- Side guide of a belt lane on which ground steel sleeves, 30 across and 20 high, ride and queue upright.
- Datum: the lane's middle line, y = 0 halfway along the conveyor, z = 0 on the conveyor side's top face.
- Belt: 36 wide, its surface at z = 1. The lane is to be 38 wide.
- Conveyor side: flat top from x = -22 to -42, with M5 threads at x = -35 every 90 or 120 mm, among them y = -90 and 90.
- An inlet block ends at y = -158. From y = 161 rearwards a cross lane must stay open.
- It also carries a 12 mm sensor post with an M6 stud 14 long, at x = -46, y = 138; a knock there can reach 20 N.
- The sleeves must not be scratched. 30 a year.

Sleeves rub along this face all day, and it must not mark them, so I mill it from acetal, which is also slippery enough to let a queue slide.

The inner face lies at x = -19, half the lane's width, and clears the belt's edge by 1 mm. The length of 319 fills the space between inlet and cross lane. At 15 thick the strip guides a sleeve over 14 of its 20 mm and takes the whole 14 mm stud in its thread.

The width of 36 comes from the sensor post. At x = -46 its thread lies outside the conveyor side, whose edge is at -42, so the hole can run straight through. The strip ends at -55, 3 mm beyond the post's foot. Two M5 screws hold it from above, and the corners have a 3 mm radius so that no sleeve catches on an end.

The part in CadQuery (millimetres):

```python
"""Outer infeed strip, in the machine's x and y: the brief's datum, the lane's middle, lies at x = -486, y = -113; z is the same."""

import cadquery as cq

LANE_X = -486
LANE_Y = -113
STRIP_X = 19
STRIP_W = 36
STRIP_T = 15
STRIP_SCREW_X = 35
CROSS_LANE = (48, 84)
front, back, screws = -271, CROSS_LANE[0], (-90, 90)  # front end, rear end, screws
FEED_SENSOR = (-532, 25)
THREAD = {5: (0.8, 5.5, 9.5)}

strip_screws = [(LANE_X - STRIP_SCREW_X, LANE_Y + y) for y in screws]

strip = (
    cq.Workplane("XY", origin=(LANE_X - (STRIP_X + STRIP_W / 2), (front + back) / 2, 0))
    .rect(STRIP_W, back - front)
    .extrude(STRIP_T)
    .edges("|Z")
    .fillet(3)
    .faces(">Z")
    .workplane(origin=(0, 0, 0))
    .pushPoints(strip_screws)
    .hole(THREAD[5][1])
    .faces(">Z")
    .workplane(origin=(0, 0, 0))
    .pushPoints([FEED_SENSOR])
    .hole(6)  # The thread at its major diameter
)

result = strip
```
